Twelve of these carry the running gear of a tracked vehicle out from its hull. At 100 vehicles a year that makes 1,200.

Measured outward from the hull's outer face:

- The hull's side is 2 mm steel with a 28.3 mm hole. Behind it, beside the hole, stands a steel tube post 40 mm deep.
- Two 5 mm steel side plates with 16.4 mm holes hang on the part. The first begins at 65 mm; a spacer with a 16.2 mm bore keeps them 70 mm apart.
- Both plates must be clamped without play, even when they are rolled thin, and the outer one must come off for service.
- The load acts midway between the plates, at 105 mm. Laden weight at 2 g, with twice the mean share on one part, gives 1,750 N.
- Mud and water must not get into the hull here.

A load of 1,750 N at 105 mm puts 184 N·m on the hull's face, far too much for 2 mm sheet. So a 28 mm tail runs 42 mm inward, through the sheet and along the whole depth of the post, and is welded to both. The weld round the sheet also keeps water out.

The part is turned from S355, which welds well. A 20 mm bore, 90 mm deep from the tail's end, saves weight; at the hull's face the stress is about 115 MPa.

Outside, a 30 mm body ends in a shoulder at 65 mm, where the first plate seats. A 16 mm pin then passes through both plates and the spacer. At its root, with no help from the clamped stack, it sees 1,750 x 40 / 402 = 174 MPa.

The pin ends 1.2 mm short of the outer plate's face. A flanged M10 screw in its end, 21.9 mm across the flange, therefore always bears on the plate and not on the pin. The flange is needed: a plain cap screw's 16 mm head would pass into the plate's 16.4 mm hole.

The part in CadQuery (millimetres):

```python
"""Standoff. Its hollow tail is welded into the hull's side and along a post; its pin carries both side plates and their spacer"""

import cadquery as cq

SHEET = 2
PLATE = 5
STACK_PLAY = 1.2  # end room of a pin through two plates, for their rolling tolerance and their coat
TRACK_Y = 365
FRAME_GAP = 70
STANDOFF_D = 30
STANDOFF_TAIL = 28
STANDOFF_BORE = 20
STANDOFF_PIN = 16
HULL_Y = 260
TUBE_H = 40
STANDOFF_L, TAIL_L, HOLLOW_L = TRACK_Y - FRAME_GAP / 2 - PLATE - HULL_Y, SHEET + TUBE_H, 90
STANDOFF_THREAD = 24
CORE = {6: 5, 8: 6.8, 10: 8.5}  # tap drills


def tapped_hole(d, depth, drilled, z=0):
    """A tapped hole down from z, with its chamfer and the tap drill's hole beyond."""
    r, core = d / 2, CORE[d] / 2
    return (
        cq.Workplane("XZ", origin=(0, 0, z))
        .polyline([(0, 0), (r + 0.5, 0), (r, -0.5), (r, -depth), (core, -depth), (core, -drilled), (0, -drilled)])
        .close()
        .revolve(360, (0, 0), (0, 1))
    )


end = STANDOFF_L + FRAME_GAP + 2 * PLATE - STACK_PLAY
result = (
    cq.Workplane("XY")
    .circle(STANDOFF_TAIL / 2)
    .extrude(-TAIL_L)
    .faces("<Z")
    .edges()
    .chamfer(0.6)
    .faces(">Z")
    .workplane()
    .circle(STANDOFF_D / 2)
    .extrude(STANDOFF_L)
    .faces(">Z")
    .edges()
    .chamfer(0.6)
    .faces(">Z")
    .workplane()
    .circle(STANDOFF_PIN / 2)
    .extrude(end - STANDOFF_L)
    .faces(">Z")
    .edges()
    .chamfer(0.6)
    .faces("<Z")
    .workplane()
    .hole(STANDOFF_BORE, HOLLOW_L)
    .cut(tapped_hole(10, STANDOFF_THREAD, STANDOFF_THREAD + 5, end))
)
```
